- Turns with a blower shaft and carries the piston rings that keep hot air and oil apart. Up to 3,000 rpm and 150 °C.
- Datum: the shaft's 68 mm shoulder, z = 0. The shaft is 60.02 mm.
- Around it is a fixed iron bore of 80 mm, from about z = 1.5 to 26.5, with a 5 mm vent hole at z = 16.5. The sleeve must never touch this bore.
- Three split rings, 80 × 74 × 2.5 mm, spring out against the bore. Two belong on the air side of the vent and one on the oil side.
- An oil slinger butts against the sleeve's far end and has to run just clear of the iron.
- An O-ring 60 × 3.55 mm shuts the path along the shaft.
- Four per blower, 1,200 a year.

This is a turned ring, with bore, outside and grooves cut in one chucking so that they run true. The bore is 59.95 mm, 0.07 mm under the shaft, and the sleeve goes on hot. That stretch alone means about 240 MPa (0.07/60 × 206,000), too much for mild steel, so I use C45.

The outside is 79.4 mm, 0.3 mm clear of the bore all round. Ring grooves are 2.65 mm wide and 73 mm at the bottom, which leaves the rings free to float. They start at z = 3.5, 9 and 21. A wider groove from z = 14 to 18 collects leaking air in front of the vent.

Inside, a 65.8 mm groove squeezes the O-ring by 19%. The wall between it and the outer grooves is still 3.6 mm. At 27 mm long, the sleeve ends 0.5 mm past the iron, which gives the slinger its clearance.

The part in CadQuery (millimetres):

```python
"""Seal sleeve."""

import cadquery as cq

PRESS = 0.02
SHRINK = 0.07
SHAFT_D = 60
SHRUNK_D = SHAFT_D + PRESS - SHRINK
RING_D = 80
GROOVE_D = 73
GROOVE_W = 2.65
GROOVES = (3.5, 9, 21)
SLEEVE_D, SLEEVE_L, SLEEVE_VENT = 79.4, 27, (14, 18)
CORD_GROOVE_D = 65.8
CORD_GROOVE_W = 4.8


def ring(bore, outside, length, edge=0):
    part = cq.Workplane("XY").circle(outside / 2).circle(bore / 2).extrude(length)
    if edge:
        part = part.edges("%CIRCLE").chamfer(edge)
    return part


sleeve = ring(SHRUNK_D, SLEEVE_D, SLEEVE_L, 0.5)
for z in GROOVES:
    sleeve = sleeve.cut(ring(GROOVE_D, RING_D, GROOVE_W).translate((0, 0, z)))
sleeve = sleeve.cut(
    ring(GROOVE_D, RING_D, SLEEVE_VENT[1] - SLEEVE_VENT[0]).translate((0, 0, SLEEVE_VENT[0]))
)
sleeve = sleeve.cut(
    cq.Workplane("XY", origin=(0, 0, SLEEVE_L / 2))
    .circle(CORD_GROOVE_D / 2)
    .extrude(CORD_GROOVE_W / 2, both=True)
)

result = sleeve
```
